This piece closes a vacuum cleaner's fan and leads air into it. Heights count from the top edge of the fan's spiral housing, y runs from the fan's axis toward the dust bin. The housing's inner wall grows from 30.5 to 42 mm radius; its screw bosses stand at (33, −33), (41, 11) and (−35, 12). Inside, a 56 mm impeller with a 30 mm eye turns at 15,000 rpm, its blades 0.7 mm below the edge. A funnel 70 mm wide stands on top and opens toward the bin at y 41.8. There a foam gasket, 78 mm wide, presses against the assembly from 2 mm below the edge to 15 mm above it. The pressure difference is about 0.9 kPa. We need 100,000 a year, one in each machine.

The cover must stay clear of the blades and seal on both faces, so it is a flat plate, moulded in ABS. At 2 mm thick, and taken as a disc of 35 mm radius, it bends about 0.05 mm under 0.9 kPa. The blades have 0.7 mm.

Its outline is that of the spiral and the funnel together, walls included, so the walls of both meet it fully. The inlet is 30 mm at the impeller, like the eye, and opens at 25° to nearly 32 mm on the funnel's side, which eases the air in.

Lugs with 2.9 mm holes lie over the three bosses; one set of screws can clamp funnel, cover and housing. Toward the bin the plate turns down by 2 mm in a lip 78 mm wide. Without it, the gasket's lower edge would have nothing to press on.

The part in OpenSCAD (millimetres):

```openscad
// Fan cover. The top edge of the fan's spiral housing lies at z = 53 here.

$fn = 96;

WALL = 2;
LARGE_CLEAR = 2.9;
OUTLET_X = 35;
OUTLET_Z = 55;
FAN_Y = -103;
FAN_TOP = 53;
EYE_D = 30;
EYE_DRAFT = 25;
SCROLL_R = [30.5, 42];
TONGUE = 230;
MOUTH_X = -27;
FAN_SCREWS = [[33, -33], [41, 11], [-35, 12]];
HOOD_Y = -61.2;

front = HOOD_Y - FAN_Y;
eps = 0.01;

function lean(height, draft) = height * tan(draft);

function polar(radius, angle) = radius * [cos(angle), sin(angle)];

// The centre of the circle through three points.
function centre(a, b, c) =
    let (d = 2 * (a.x * (b.y - c.y) + b.x * (c.y - a.y) + c.x * (a.y - b.y)))
    [a * a * (b.y - c.y) + b * b * (c.y - a.y) + c * c * (a.y - b.y),
     a * a * (c.x - b.x) + b * b * (a.x - c.x) + c * c * (b.x - a.x)] / d;

// A clockwise arc from a through b to c, without its last point.
function arc(a, b, c, steps = 40) =
    let (
        m = centre(a, b, c),
        from = atan2(a.y - m.y, a.x - m.x),
        to = atan2(c.y - m.y, c.x - m.x),
        sweep = (from - to + 360) % 360
    )
    [for (i = [0:steps - 1]) m + polar(norm(a - m), from - sweep * i / steps)];

// A spiral from the tongue round to the mouth.
module scroll_plan(grow = 0) {
    turn = TONGUE + 90;
    points = [for (k = [0:8])
        polar(SCROLL_R[0] + (SCROLL_R[1] - SCROLL_R[0]) * k / 8 + grow, TONGUE - turn * k / 8)];
    inner = polar(SCROLL_R[0], TONGUE).y + grow;
    start = [-sqrt(pow(SCROLL_R[0] + grow, 2) - pow(inner, 2)), inner];
    polygon(concat(
        arc(start, points[1], points[2]),
        [for (k = [2:2:6]) each arc(points[k], points[k + 1], points[k + 2])],
        [points[8], [MOUTH_X, points[8].y], [MOUTH_X, inner]]
    ));
}

// A funnel from the bin's outlet to the fan's eye.
module hood_plan(grow = 0) {
    half = OUTLET_X + grow;
    eye = EYE_D / 2 + 3 + grow;
    polygon([
        polar(eye, 190), polar(eye, -10),
        [half, front - 5], [half, front],
        [-half, front], [-half, front - 5]
    ]);
}

// Ears that reach in toward the axis.
module lugs(points, width = 8) {
    radius = width / 2 - 0.1;
    for (p = points)
        rotate(atan2(p.y, p.x))
            translate([norm(p) - 12 - width / 2, -width / 2])
                offset(r = radius) offset(delta = -radius)
                    square([12 + width, width]);
}

difference() {
    union() {
        translate([0, 0, FAN_TOP])
            linear_extrude(OUTLET_Z - FAN_TOP) {
                scroll_plan(WALL);
                hood_plan(WALL);
                lugs(FAN_SCREWS);
            }
        // seat of the gasket
        translate([-OUTLET_X - 4, front - WALL, OUTLET_Z - 4])
            cube([2 * OUTLET_X + 8, WALL, 4]);
    }

    // the fan's eye, wider at the top
    translate([0, 0, FAN_TOP - eps])
        cylinder(
            h = OUTLET_Z - FAN_TOP + 2 * eps,
            r1 = EYE_D / 2 - lean(eps, EYE_DRAFT),
            r2 = EYE_D / 2 + lean(OUTLET_Z - FAN_TOP + eps, EYE_DRAFT)
        );

    for (p = FAN_SCREWS)
        translate([p.x, p.y, FAN_TOP - eps])
            cylinder(h = OUTLET_Z - FAN_TOP + 2 * eps, d = LARGE_CLEAR);
}
```
